We need the dirty-water tank of a cleaning robot, 300 a year. It holds 26 L below its float valve, under a suction of 12 kPa for hours, at 5 to 40 °C.

Datum: its steel shelf, the centre line, and the rear wall of the clean tank in front, with x to the left and y rearward. Side frames leave ±235.

- Shelf fixings: (±165, 58) and (±165, 224).
- Floor: blower standpipe at (100, 146), drain at (-105, 220). Both tubes are 38, in grommets of 46.
- Rear wall, at y = 274: the 38 inlet pipe at x = 0, 295 high, also in a grommet of 46.
- Right wall: level switch at y = 73, 257 high, in a hole of 22.
- Lid: seals on a rim 388 high, 280 x 170 outside, centred at y = 141.
- Roof: 350 high. A foam seal lies on it, up to 15 from the neck, and the lid's latch hooks under it behind the neck, at x = 0 and 342 high.

A hand must reach in to wipe it out.

A closed body with one large neck, at 300 a year, points to rotational moulding: the tool is cheap and there is no seam. HDPE bears detergent, but under lasting load only in a grade that resists stress cracking, so the order must ask for one.

Suction is the real load. On the rear wall, 410 x 350, it comes to 1.7 kN. A flat wall of 8 mm spanning 334 mm in height would bend at about 16 MPa, too much for HDPE over hours. Beads 12 deep make it about six times as stiff and bring the stress down to some 8 MPa. They stand upright, so those in front and rear wall, four each, carry the load the short way into floor and roof, and the upright corners stay whole. Each side has one more.

Outside edges are R 25, which the powder fills evenly. Four blind M6 inserts are moulded into the floor, so no screw pierces the tank.

The neck is moulded closed and routed open at its rim. The holes for the grommets are drilled in a jig, since their places matter more than moulding can promise.

The model, in FreeCAD:

```python
"""Recovery tank. The origin is the robot's: the shelf lies at z = 640, the clean tank's rear wall at y = -208, and x points to the left."""

import FreeCAD as App
import Part
from FreeCAD import Vector
from math import atan, cos, pi, sin, tan

UPPER_SHELF = 640
TANK_HALF, TANK_TOP, TANK_R, BEAD_HALF, INSERT = 205, 990, 25, (22, 8), (10, 12)
DIRTY_Y, DIRTY_WALL, DIRTY_NECK = (-200, 66), 8, (280, 170, 1028.4)
DIRTY_BEAD, DIRTY_BEADS, DIRTY_INSERTS = 12, (-135, -60, 60, 135), ((165, -150), (165, 16), (-165, -150), (-165, 16))
DIRTY_SWITCH = (-135, 897)
GROMMET_D = 46
INLET_Z = 935
VACUUM_AT = (100, -62)
DRAIN_AT = (-105, 12)
FAR = 1200
SIDES = (1, -1)


def oblong(w, h, r, u, v, low, high):
    """An upright block about (u, v) with rounded upright corners."""
    block = Part.makeBox(w, h, high - low, Vector(u - w / 2, v - h / 2, low))
    upright = [e for e in block.Edges if abs(e.CenterOfMass.z - (low + high) / 2) < 1e-3
               and abs(e.Vertexes[0].Z - e.Vertexes[1].Z) > 1e-3]
    return block.makeFillet(r, upright)


def rod(d, start, way, length):
    return Part.makeCylinder(d / 2, length, Vector(*start), Vector(*way))


DIRTY_AT = sum(DIRTY_Y) / 2
DIRTY_SEATS = [Vector(x, y, UPPER_SHELF) for x, y in DIRTY_INSERTS]


def bead(at, inward, deep, sink):
    """A groove through the point at of a wall, which it stiffens."""
    at, inward = Vector(*at), Vector(*inward)
    side = Vector(0, 0, 1).cross(inward)
    mouth, floor = BEAD_HALF
    wider = sink * tan(atan(deep / (mouth - floor)) / 2)
    outer, inner = 2 * mouth - floor + wider, floor + wider
    section = [(sink - deep, outer), (sink + deep, inner), (sink + deep, -inner), (sink - deep, -outer)]
    points = [at + inward * u + side * v for u, v in section]
    groove = Part.Face(Part.makePolygon(points + points[:1])).extrude(Vector(0, 0, FAR))
    corners = [e for e in groove.Edges if e.Length > FAR - 1 and (e.CenterOfMass - at).dot(inward) > sink]
    return groove.makeFillet(3 + sink, corners)


def insert_boss(sink):
    """The room an insert takes up, from just below the floor, with sink including the wall around it."""
    r, depth = INSERT[0] / 2 + sink, INSERT[1] + sink
    if not sink:
        return Part.makeCylinder(r, depth + 1, Vector(0, 0, -1))
    foot, rim = Vector(0, 0, -1), Vector(r, 0, -1)
    start, end, top = Vector(r, 0, depth - sink), Vector(r - sink, 0, depth), Vector(0, 0, depth)
    middle = Vector(r - sink + sink * cos(pi / 4), 0, depth - sink + sink * sin(pi / 4))
    profile = Part.Wire([
        Part.makeLine(foot, rim),
        Part.makeLine(rim, start),
        Part.Arc(start, middle, end).toShape(),
        Part.makeLine(end, top),
        Part.makeLine(top, foot),
    ])
    return Part.Face(profile).revolve(Vector(0, 0, 0), Vector(0, 0, 1), 360)


def tank_body(ys, low, neck, beads, seats, sink):
    """A closed moulding, or with sink the room inside it. The wall closes over the inserts, which stand in the mould."""
    roof = TANK_TOP - sink
    tank = Part.makeBox(2 * (TANK_HALF - sink), ys[1] - ys[0] - 2 * sink, roof - low - sink,
                        Vector(sink - TANK_HALF, ys[0] + sink, low + sink))
    tank = tank.makeFillet(TANK_R - sink, tank.Edges)
    tank = tank.cut(beads)
    tank = tank.fuse(neck).removeSplitter()
    around = neck.BoundBox
    around.enlarge(1)
    root = [e for e in tank.Edges if abs(e.CenterOfMass.z - roof) < 1e-3 and around.isInside(e.CenterOfMass)]
    tank = tank.makeFillet(2 + sink, root)
    boss = insert_boss(sink)
    return tank.cut([boss.translated(at) for at in seats])


def dirty_neck(sink=0):
    return oblong(DIRTY_NECK[0] - 2 * sink, DIRTY_NECK[1] - 2 * sink, 30 - sink, 0, DIRTY_AT,
                  TANK_TOP - 10, DIRTY_NECK[2] + sink)


def dirty_body(sink=0):
    """Upright beads lead the suction's load into floor and roof, which is the short way in front and rear wall, and leave the upright corners whole."""
    walls = [*(((x, y, 0), (0, s, 0)) for y, s in zip(DIRTY_Y, SIDES) for x in DIRTY_BEADS),
             *(((s * TANK_HALF, DIRTY_AT, 0), (-s, 0, 0)) for s in SIDES)]
    beads = [bead(*wall, DIRTY_BEAD, sink) for wall in walls]
    return tank_body(DIRTY_Y, UPPER_SHELF, dirty_neck(sink), beads, DIRTY_SEATS, sink)


OUTLET_HOLE = 22
DIRTY_PORTS = [
    *((GROMMET_D, (*p, UPPER_SHELF), (0, 0, 1)) for p in (VACUUM_AT, DRAIN_AT)),
    (GROMMET_D, (0, DIRTY_Y[1], INLET_Z), (0, -1, 0)),
    (OUTLET_HOLE, (-TANK_HALF, *DIRTY_SWITCH), (1, 0, 0)),
]

tank = dirty_body().cut(dirty_body(DIRTY_WALL))
tank = tank.cut([rod(*port, 2 * DIRTY_WALL) for port in DIRTY_PORTS])

result = tank.removeSplitter()
Part.show(result)
```
